A quadcopter's motor sits on a flat plate whose underside is 10.5 mm above the axis of a 16 mm arm tube, and pairs of identical pieces, one above the tube and one below, grip the tube near each end of that plate. Two M2.5 screws, 10.5 mm to each side of the tube's axis, come down through the plate and both pieces into lock nuts, 5 mm across flats, which must not turn or stand out below. Each pair passes on 9 N of lift and 11 N sideways; another arm's tube lies 17 mm from this axis when the folded arms are parallel, and 32,000 pieces a year are needed.

With 32,000 a year and upper and lower pieces alike, one injection mould serves them all. PA6-GF30 is stiff enough to keep its grip between the screws.

The block is 8 mm along the tube and 28 mm across, so it stays 3 mm short of the neighbouring tube. Each half is 10.2 mm high. Two halves on the tube therefore leave a gap of 0.6 mm, and the screws squeeze the tube before the halves can meet.

Both screw holes open into hexagonal pockets, 5.2 mm across flats and 6.5 mm deep. In the lower half they hold the nuts from turning and hide their 3.8 mm height. In the upper half they stay empty under the motor plate, which is the small price of a single shape. The depth stops at 6.5 mm because only about 0.9 mm of wall is then left towards the tube. The block's sides taper slightly, to leave the mould.

CAD program (CadQuery, mm):

```python
"""Clamp half. The upper half, about the tube's axis x; the lower one is the same turned over and holds the nuts."""

import math

import cadquery as cq

GAP = 21  # height of a pair on the tube; the motor plate lies half of it above the axis
CLEAR_M25 = 2.7
DRAFT = 1
TUBE_D = 16
CLAMP_T = 8
CLAMP_HALF = 14
CLAMP_SCREW_Y = 10.5
CLAMP_SPLIT = 0.6
NUT_POCKET_AF, NUT_POCKET_H = 5.2, 6.5

outline = cq.Sketch().rect(CLAMP_T, 2 * CLAMP_HALF).vertices().fillet(1)
tube = cq.Workplane("YZ").circle(TUBE_D / 2).extrude(CLAMP_T, both=True)
screws = [(0, -CLAMP_SCREW_Y), (0, CLAMP_SCREW_Y)]

half = (
    cq.Workplane("XY", origin=(0, 0, GAP / 2))
    .placeSketch(outline)
    .extrude(-(GAP - CLAMP_SPLIT) / 2, taper=DRAFT / 2)
    .cut(tube)
    .pushPoints(screws)
    .polygon(6, NUT_POCKET_AF / math.cos(math.pi / 6))
    .cutBlind(-NUT_POCKET_H, taper=DRAFT / 2)
    .pushPoints(screws)
    .circle(CLEAR_M25 / 2)
    .cutBlind(-GAP)
)

result = half
```
